The electronics of a small quadcopter stand on this plate, which also closes the arm clamp from above. All positions are from the middle of the clamp, x aft, in mm. Eight M2 arm screws come up from below at (±5, ±5) and (±11.9, ±15.5), pull 750 N each, and must tighten with no tool on top. Flight boards centred on the datum have M2 holes either on a 20 mm square or on a 25.5 to 26.5 mm square turned 45°. A video transmitter with M2 holes on a 20 mm square is centred at x = 40 and needs some fore-and-aft adjustment. Four M2 standoffs rise at (21.7, ±9) and (59.7, ±8), with their screws from below. Weight counts. The shop routs sheet, without fibre-epoxy grades, and makes 500 a year.

Phenolic laminate, 2 mm thick, is drilled and routed in one outline. It is also thick enough for broaching nuts, which need at least 1.53 mm. Eight 3.75 mm holes take these nuts, so the arm screws tighten from below with nothing held above.

The turned board pattern has its holes 18.0 to 18.7 mm from the centre. Short slots on the two axes cover that range, and narrow ears carry three of them, so that the plate need not be a full 42 mm wide all round. The transmitter's holes are slots 5 mm long, which let it shift about 1 mm forward, until its front screw heads meet the middle standoffs, and 1.3 mm aft.

The tail is waisted to 20 mm between the transmitter's screws and has a 7.2 mm wide opening down its middle, which leaves two 6.4 mm rails. The standoff holes are countersunk underneath to lead their screws in.

The thinnest place is the 0.9 mm web between the front opening and the rear board slot.

The model, in CadQuery:

```python
"""Main plate."""

import math
import cadquery as cq

PLATE_T = 2
M2_CLEAR = 2.2
HOLE_LEAD = 0.3  # countersink where a standoff screw enters the plate
MIDDLE_POST = (21.7, 9)
REAR_POST = (59.7, 8)
INNER_SCREW, OUTER_SCREW = (5, 5), (11.9, 15.5)
STACK = 20  # 20 x 20 M2 pattern of flight boards and transmitters
WHOOP_SMALL, WHOOP_LARGE = 25.5, 26.5  # M2 patterns of all-in-one boards, turned 45 degrees
TX_X = 40
TX_SLOT_L, TX_SLOT_SHIFT = 5, -0.2
NUT_HOLE = 3.75
LOBE = [(8.2, 19.8, 1.2), (13.7, 19.8, 2)]
LOBE_CORNER = (17.4, 15.8, 2)
EAR_HALF, EAR_TIP = 2.5, 21
EAR_VALLEY = (4.6, 15.6, 1.5)
MAIN_NOTCH = [(-12.5, 9.5, 4), (-12.5, EAR_HALF, 4)]
MAIN_TAIL = [(19.5, 12.8, 9), (32.3, 12.8, 2.5), (34.6, 10, 3), (44.8, 10, 3), (47, 12.8, 2.5), (52.3, 12.8, 2), (53.8, 11.3, 2),
             (62.5, 10.5, 2.8), (62.5, 6.2, 2.3), (57.1, 3, 5)]
STRAP_WINDOW = (13, 5.8, 12.6, 2.6)  # x, length, width, corner radius
TAIL_WINDOW = (38, 28.6, 7.2, 3)


def mirrored(half):
    """The whole of an outline that is symmetric about x."""
    return [*half, *((x, -y, r) for x, y, r in reversed(half) if y)]


def forward(corners):
    """The same corners, mirrored to the front."""
    return [(-x, y, r) for x, y, r in reversed(corners)]


def pair(x, y):
    return [(x, -y), (x, y)]


def four(x, y):
    return pair(-x, y) + pair(x, y)


def outline(corners):
    """A closed wire through corners (x, y, radius), each rounded to its radius."""
    points, bends = [cq.Vector(x, y) for x, y, _ in corners], []
    for k, (point, (_, _, radius)) in enumerate(zip(points, corners)):
        back, ahead = (points[k - 1] - point).normalized(), (points[(k + 1) % len(points)] - point).normalized()
        half = back.getAngle(ahead) / 2
        reach, rise = radius / math.tan(half), radius / math.sin(half) - radius
        bends.append((point + back * reach, point + (back + ahead).normalized() * rise, point + ahead * reach))
    start = bends[0][0]
    wire, last = cq.Workplane("XY").moveTo(start.x, start.y), start
    for begin, middle, end in bends:
        if (begin - last).Length > 1e-6:
            wire = wire.lineTo(begin.x, begin.y)
        wire = wire.threePointArc((middle.x, middle.y), (end.x, end.y))
        last = end
    return wire.close()


STACK_HOLES = four(STACK / 2, STACK / 2)
CLAMP_HOLES = four(*INNER_SCREW) + four(*OUTER_SCREW)
SHORT_POSTS = pair(*MIDDLE_POST) + pair(*REAR_POST)
TX_HOLES = [(TX_X + x, y) for x, y in STACK_HOLES]
SCREW_HOLE = {"diameter": M2_CLEAR, "cskDiameter": M2_CLEAR + 2 * HOLE_LEAD, "cskAngle": 90}

side = [(EAR_HALF, EAR_TIP, EAR_HALF), (EAR_HALF, EAR_VALLEY[1], 1.3), EAR_VALLEY, *LOBE]
front = [(-EAR_TIP, EAR_HALF, EAR_HALF), *reversed(MAIN_NOTCH), *forward([*side, LOBE_CORNER])]
whoop_small, whoop_large = WHOOP_SMALL / math.sqrt(2), WHOOP_LARGE / math.sqrt(2)

plate = outline(mirrored([*front, *side, *MAIN_TAIL])).extrude(PLATE_T)
for x, length, width, radius in (STRAP_WINDOW, TAIL_WINDOW):
    window = cq.Workplane("XY").box(length, width, PLATE_T, centered=(True, True, False)).edges("|Z").fillet(radius)
    plate = plate.cut(window.translate((x, 0, 0)))

plate = (
    plate.faces(">Z").workplane(origin=(0, 0, 0))
    .polarArray((whoop_small + whoop_large) / 2, 0, 360, 4)
    .slot2D(whoop_large - whoop_small + 0.3 + M2_CLEAR, M2_CLEAR)
    .cutThruAll()
    .pushPoints([(x + TX_SLOT_SHIFT, y) for x, y in TX_HOLES])
    .slot2D(TX_SLOT_L, M2_CLEAR)
    .cutThruAll()
    .pushPoints(CLAMP_HOLES)
    .hole(NUT_HOLE)
    .pushPoints(STACK_HOLES)
    .hole(M2_CLEAR)
    .faces("<Z").workplane(origin=(0, 0, 0))
    .pushPoints(SHORT_POSTS)
    .cskHole(**SCREW_HOLE)
)

result = plate
```
